We need a piece that joins two hollow frame rails at a mitred 90° corner, without welds or screws. Two million a year.

Both rails have the same chamber, 8.8 mm wide. Ribs at its top and bottom leave 15.4 mm of height. Take the chambers' common outer corner as datum; each runs straight for at least 50 mm from there. The piece is pushed in endways by a press and must not come out again. The press then dents each chamber's inner wall over 9 mm, centred 19.6 mm from the datum.

The rails are anodised aluminium, 15 µm thick in the coating, and must be in electrical contact through this joint. Snow on the short rail puts up to 1150 N across the joint, along the chamber's height. Outdoors, -40 to 85 °C.

Everything the joint needs can lie in one L-shaped section, so the key is extruded in 6061-T6 and sawn to 15.2 mm. That leaves 0.1 mm above and below. Tumbling takes off the burrs.

Each leg is 30 mm long, with bevelled ends to find the chamber. Six teeth, 1 mm high at 3 mm pitch, start 12 mm from the corner. They enter on 45° ramps and hold with square backs. Over its teeth a leg measures 8.88 mm, so it bites by 0.08 mm in the 8.8 mm chamber. The dented wall flows into the spaces between the teeth around 19.6 mm, which takes up play and drives the teeth through the anodising.

Between teeth the leg is 7.88 mm thick. The 1150 N is carried by 7.88 x 15.2 = 120 mm², about 10 MPa in shear.

CAD program (build123d, mm):

```python
"""Corner key."""

from build123d import *

DEPTH = 30
LIP_W = 12
RAIL_WALL = 1.6
SHELF_AT = 9.6
FLANGE_T = 2.6
CHAMBER_W, CHAMBER_AT = LIP_W - 2 * RAIL_WALL, SHELF_AT + RAIL_WALL
CHAMBER_H = DEPTH - FLANGE_T - CHAMBER_AT
GUIDE_H = 0.4
KEY_LEG, KEY_H, KEY_BITE, KEY_LEAD = 30, CHAMBER_H - 2 * GUIDE_H - 0.2, 0.08, 1.5
TEETH, TOOTH_PITCH, TOOTH_H, TOOTH_TIP, TOOTH_START = 6, 3, 1, 0.3, 12


def key_section():
    """The teeth enter on 45 degree ramps and hold with square backs; the crimp drives them through the rail's anodising."""
    crest = CHAMBER_W + KEY_BITE
    root = crest - TOOTH_H
    leg = [(root, root)]
    for i in range(TEETH):
        x = TOOTH_START + i * TOOTH_PITCH
        leg += [(x, root), (x, crest), (x + TOOTH_TIP, crest), (x + TOOTH_TIP + TOOTH_H, root)]
    leg += [(KEY_LEG - KEY_LEAD, root), (KEY_LEG, root - TOOTH_H), (KEY_LEG, TOOTH_H), (KEY_LEG - KEY_LEAD, 0), (KEY_LEAD, 0)]
    with BuildSketch() as section:
        Polygon(*reversed(leg), *[(y, x) for x, y in leg[1:]], align=None)
    return section.sketch


section = key_section()
with BuildPart() as part:
    extrude(section, amount=KEY_H / 2, both=True)

result = part.part
```
